Please design the guard for a motor drive board inside a robot joint. Heights count from the board's rear face, angles about the joint's axis.

The board is 52 mm across, with M2 screws at radius 21.7, at 30°, 150° and 270°. In its middle a hub 28 across turns, up to a height of 3.2. Plugs stand at radius 19: power at 9°, −7°, −51° and −67°, 5 high; data at −22° and −36°; the brake's at 204°. All must stay reachable.

Three leads, 2.6, 2.6 and 1.2 thick, leave at −67°, −51° and −36°. They run inward at height 7.2 and enter a 9 mm bore on the axis. The joint turns 178° each way and twists them, and that must not pull on the plugs. Free room ends at height 10.7. Yearly need: 80.

The cover has to insulate, and it needs undercut slots that hold leads. Sintered PA12 gives both without a mould.

It is a disc of 50 mm, 1.2 thick, on three 5 mm posts that share the board's screws. Its inner face stands at 4.0, so it clears the turning hub by 0.8. Two windows, from −78° to 18° and from 170° to 216°, leave the plugs open. The leads pass a 13 mm hole with a rounded edge.

A curved comb between radii 12 and 15 takes the twist. Each lead lies in a round slot of its own diameter, whose mouth is only 0.8 of that. A 2.6 lead therefore snaps in through 2.1 mm and stays. The comb ends at height 8.8, within the 10.7 allowed.

The model, in CadQuery:

```python
"""Board cover ML. The board's rear face lies at z = -64.6, and heights above it run toward -Z."""

import math
import cadquery as cq

CLEAR = {2: 2.4, 2.5: 2.9, 3: 3.4, 4: 4.5, 5: 5.5, 6: 6.6, 8: 9}
BEARING_W = 4
SEAL_W = 2
WINDING = 3
SPACER_L = 4.5
FLOAT = 0.3
REAR_SPIGOT, REAR_PLATE, ENCODER_ROOM = 1.8, 4, 6.5
BOARD_T, BOARD_ROOM, COVER_T = 1.6, 4.0, 1.2
TEN_SCREWS = range(45, 316, 30)
BOARD_ANGLES = (30, 150, 270)
BOARD_POST = 5
POWER_SOCKET_H = 5
SMALL_SOCKET_H = 2
LEAD_LEVEL = 7.2
COVER_HUB, COVER_WINDOWS, COMB = 15.4, ((-78, 18), (170, 216)), (12, 15, 3.6)  # the comb's radii and height


class Lead:
    def __init__(self, d, finish, inlet, outlet, socket, lane):
        self.d, self.finish, self.inlet = d, finish, inlet
        self.outlet, self.socket, self.lane = outlet, socket, lane


BUS = {"plus": Lead(2.6, "red rubber", 9, -67, POWER_SOCKET_H, -2.2),  # 2.5 mm2, fine strands in PTFE
       "minus": Lead(2.6, "black rubber", -7, -51, POWER_SOCKET_H, 0.4),
       "CAN": Lead(1.2, "blue rubber", -22, -36, SMALL_SOCKET_H, 2.4)}  # as far as J4 it has three more cores, which release the brakes


class Core:
    def __init__(self, name, wire, bore, rotor, nose, ring, stack, brake, seat, board, phase, tie):
        self.name, self.wire, self.bore, self.rotor = name, wire, bore, rotor
        self.nose, self.ring, self.stack, self.brake = nose, ring, stack, brake
        self.seat, self.board, self.phase, self.tie = seat, board, phase, tie


HEAVY = Core("ML", wire=12, bore=9, rotor=20, nose=25, ring=12, stack=16, brake=9, seat=(37, 49.8), board=52, phase=2.6, tie=50)  # 2.5 mm2


class Size:
    """A size of joint: the reducer's body, its wave generator, the stator's bore, the screws of a seam, and the ratings at the output."""

    def __init__(self, name, core, d, wave, gap, screw, ring, ratio, rated, peak, speed):
        self.name, self.core, self.d, self.wave = name, core, d, wave
        self.gap, self.screw, self.ring, self.ratio = gap, screw, ring, ratio
        self.rated, self.peak, self.speed = rated, peak, speed

    back = property(lambda s: -s.core.ring)  # the reducer's back face
    wall = property(lambda s: s.back - SEAL_W - BEARING_W)
    stack_top = property(lambda s: s.wall - WINDING - 0.5)
    stack_end = property(lambda s: s.stack_top - s.core.stack)
    rear_bearing = property(lambda s: s.stack_end - SPACER_L - s.core.brake)  # its front face
    spigot = property(lambda s: s.rear_bearing + FLOAT)  # the rear housing's front face
    joint = property(lambda s: s.spigot - REAR_SPIGOT)  # where the two housings meet
    plate = property(lambda s: s.joint - REAR_PLATE)
    board = property(lambda s: s.plate - ENCODER_ROOM)  # the board's face toward the motor
    cover = property(lambda s: s.board - BOARD_T - BOARD_ROOM - COVER_T)
    seat_r = property(lambda s: sum(s.core.seat) / 4)
    level = property(lambda s: s.board - BOARD_T - LEAD_LEVEL)


MEDIUM = Size("M", HEAVY, d=60, wave=42, gap=35, screw=3, ring=TEN_SCREWS, ratio=80, rated=30, peak=60, speed=225)


def polar(r, angle):
    return (r * math.cos(math.radians(angle)), r * math.sin(math.radians(angle)))


def sector(points, start, end):
    """A profile through (radius, z), revolved about Z from one angle to the other."""
    return cq.Workplane("XZ").polyline(points).close().revolve(end - start, (0, 0), (0, 1)).rotate((0, 0, 0), (0, 0, 1), start)


s = MEDIUM

face, mouth, (inner, outer, high), outlets = s.board - BOARD_T, s.core.bore / 2 + 2, COMB, [lead.outlet for lead in BUS.values()]
cover = (
    cq.Workplane("XY", origin=(0, 0, s.cover))
    .circle(s.core.board / 2 - 1)
    .circle(mouth)
    .extrude(COVER_T)
    .faces("<Z")
    .edges(cq.selectors.RadiusNthSelector(0))
    .fillet(0.8)
)
for start, end in COVER_WINDOWS:  # for the plugs
    window = [(COVER_HUB, s.cover), (s.d, s.cover), (s.d, face), (COVER_HUB, face)]
    cover = cover.cut(sector(window, start, end))

comb = [(inner, s.cover), (inner, s.cover - high), (outer, s.cover - high), (outer, s.cover)]
cover = cover.union(
    sector(comb, min(outlets) - 12, max(outlets) + 12).faces("<Z").edges("%CIRCLE").fillet(0.8)
)
for lead in BUS.values():  # each lead snaps into the comb, which keeps the joint's twist off its plug
    notch = (
        cq.Workplane("YZ", origin=(0, 0, s.level))
        .circle(lead.d / 2)
        .extrude(outer + 1)
        .center(0, -high / 2)
        .rect(0.8 * lead.d, high)
        .extrude(outer + 1)
    )
    cover = cover.cut(notch.rotate((0, 0, 0), (0, 0, 1), lead.outlet))

posts = cq.Workplane("XY", origin=(0, 0, s.cover)).pushPoints([polar(s.seat_r, a) for a in BOARD_ANGLES])
cover = cover.union(posts.circle(BOARD_POST / 2).extrude(face - s.cover))
cover = cover.cut(posts.circle(CLEAR[2] / 2).extrude(face - s.cover))

result = cover
```
